- The non-turning ring of a helicopter's swashplate. Three servos lift and tilt it, by 12 mm and about 8° each way, and a bearing passes that on to the turning ring inside.
- Datum: the ring's centre; x forward, z up.
- Bearing: 45 × 58 × 7, from z = -2 to 5. A flat retaining ring, 73 mm outside, holds it from above by four M2.5 screws on a 32.5 mm radius.
- Servo links: ball centres at x = 38, y = ±71.5 and at x = -76, y = 0. Each ball sits 5.5 mm off the face it is screwed to (M4).
- Anti-rotation link: M4 screw along y at x = 62, in a face at y = 5.
- A stalled servo gives 192 N, up or down, at its ball.
- Open to dust and rain. 200 a year.

Any play or spring here reaches the blades, so ring and arms are one piece, milled from 10 mm thick 7075.

The bearing is pressed into a 57.99 mm seat, 6.80 to 6.85 mm deep, and rests on a 2 mm wide lip. The rim is 73 mm across like the retaining ring, which leaves 7.5 mm of wall for the four M2.5 threads. A standard bearing may be up to 0.12 mm narrower than its nominal 7 mm, and a seat 7 mm deep would leave that much play along the mast. In this one even the narrowest bearing stands 0.03 mm proud and is clamped. The lip has to stay at z = -2 to keep the bearing in its place, so the whole top is milled down to z = 4.825, which leaves ring and arms 9.8 mm thick.

Four arms reach out; the three for the servos end in faces square to their screws. The side arms end at y = ±66 and the rear one at x = -70.5, so that the balls come where the links want them. The rear arm is the weakest, 10 mm wide and 9.8 mm thick: 192 N × 39.5 mm = 7.6 N m at the rim, or 47 MPa. The side arms leave the ring at a slant and widen toward it, where they bend most. Fillets of 8 mm ease the corners where the arms meet the rim.

The front arm has a cross hole for the anti-rotation link.

The part in FreeCAD (millimetres):

```python
"""Fixed ring."""

import math
import FreeCAD as App
import Part
from FreeCAD import Vector

PITCH = {2.5: 0.45, 3: 0.5, 4: 0.7, 5: 0.8, 6: 1, 8: 1.25, 10: 1.5, 12: 0.75, 16: 1}  # metric threads
TIGHT = 0.01
BEARING_PROUD = 0.175  # at its nominal width; a standard bearing may be 0.12 narrower and must still be clamped
FRAME_IN, PLATE = 45, 3
FRAME_OUT = FRAME_IN + PLATE
UPPER_DECK_X = (-49.5, 147)
OUTER_RETAINER = (55, 73, 32.5)
HORN_FACE = 18
BALL_OFF = 5.5
SIDE_BALL_Y = FRAME_OUT + HORN_FACE + BALL_OFF
REAR_BALL_X = UPPER_DECK_X[0] - PLATE - HORN_FACE - BALL_OFF
SIDE_BALL_X = -REAR_BALL_X / 2  # so that the three servos share the collective load equally
ARM_WIDTH = 10
SCISSORS_BALL = 62
DOWN = Vector(0, 0, -1)


def rounded(corners, z):
    """A closed wire of lines and arcs at height z through corners (u, v) or (u, v, radius)."""
    points = [Vector(c[0], c[1], z) for c in corners]
    arcs = []
    for k, (c, p) in enumerate(zip(corners, points)):
        if len(c) < 3 or not c[2]:
            arcs.append((p, None, p))
            continue
        a, b = (points[k - 1] - p).normalize(), (points[(k + 1) % len(points)] - p).normalize()
        half = math.acos(a.dot(b)) / 2
        leg = c[2] / math.tan(half)
        arcs.append((p + a * leg, p + (a + b).normalize() * (c[2] / math.sin(half) - c[2]), p + b * leg))
    edges = []
    for k, (start, middle, end) in enumerate(arcs):
        if middle is not None:
            edges.append(Part.Arc(start, middle, end).toShape())
        after = arcs[(k + 1) % len(arcs)][0]
        if (after - end).Length > 1e-6:
            edges.append(Part.LineSegment(end, after).toShape())
    return Part.Wire(edges)


def drill(point, d, depth, direction=DOWN):
    """A hole from a point along a direction."""
    return Part.makeCylinder(d / 2, depth, point, direction)


def tap(point, d, depth, direction=DOWN):
    """A blind thread, with its core hole running on."""
    return [drill(point, d, depth, direction),
            drill(point, round(d - PITCH[d], 1), depth + 3 * PITCH[d], direction)]


def seat(point, d, depth, lead=0.5):
    """A bore with a lead-in chamfer."""
    return [drill(point, d, depth),
            Part.makeCone(d / 2 + lead, d / 2, lead, point, DOWN)]


BEARINGS = {"6004": (20, 27, 42, 12), "6002": (15, 20.4, 32, 9), "6001": (12, 17.1, 28, 8), "6801": (12, 14.9, 21, 5), "698": (8, 11.5, 19, 6), "688": (8, 10.6, 16, 5),
            "6809": (45, 50, 58, 7)}  # bore, inner ring, outside, width


def housing(name):
    """The diameter and depth of a bearing's seat."""
    return BEARINGS[name][2] - TIGHT, BEARINGS[name][3]


outside, width = housing("6809")
side_face, rear_face, front, rim = SIDE_BALL_Y - BALL_OFF, REAR_BALL_X + BALL_OFF, SCISSORS_BALL + 5, OUTER_RETAINER[1] / 2
top = 5 - BEARING_PROUD  # the bearing itself reaches up to 5

ring = Part.makeCylinder(rim, 5 + top, Vector(0, 0, -5))
arm = [(SIDE_BALL_X - 27, 28), (SIDE_BALL_X - ARM_WIDTH / 2, 52, 8), (SIDE_BALL_X - ARM_WIDTH / 2, side_face), (SIDE_BALL_X + ARM_WIDTH / 2, side_face),
       (SIDE_BALL_X + ARM_WIDTH / 2, 46, 12), (SIDE_BALL_X - 14, 18)]
arms = [Part.Face(rounded([(x, side * y, *radius) for x, y, *radius in arm], -5)).extrude(Vector(0, 0, 5 + top)) for side in (-1, 1)]
bar = Part.makeBox(front - rear_face, ARM_WIDTH, 5 + top, Vector(rear_face, -ARM_WIDTH / 2, -5))
ring = ring.multiFuse(arms + [bar]).removeSplitter()

# the upright edges where the arms and the bar meet the rim
roots = [e for e in ring.Edges if abs(math.hypot(e.CenterOfMass.x, e.CenterOfMass.y) - rim) < 0.01]
ring = ring.makeFillet(8, roots)

centre = Vector(0, 0, top)
holes = seat(centre, outside, width - BEARING_PROUD)
holes.append(drill(centre, outside - 4, 10))
for angle in (45, 135, 225, 315):
    a = math.radians(angle)
    holes += tap(Vector(OUTER_RETAINER[2] * math.cos(a), OUTER_RETAINER[2] * math.sin(a), top), 2.5, 6)
holes += tap(Vector(SIDE_BALL_X, side_face, 0), 4, 9, Vector(0, -1, 0))
holes += tap(Vector(SIDE_BALL_X, -side_face, 0), 4, 9, Vector(0, 1, 0))
holes += tap(Vector(rear_face, 0, 0), 4, 9, Vector(1, 0, 0))
holes.append(drill(Vector(SCISSORS_BALL, ARM_WIDTH / 2, 0), 4, ARM_WIDTH, Vector(0, -1, 0)))
for hole in holes:
    ring = ring.cut(hole)

result = ring.removeSplitter()
Part.show(result)
```
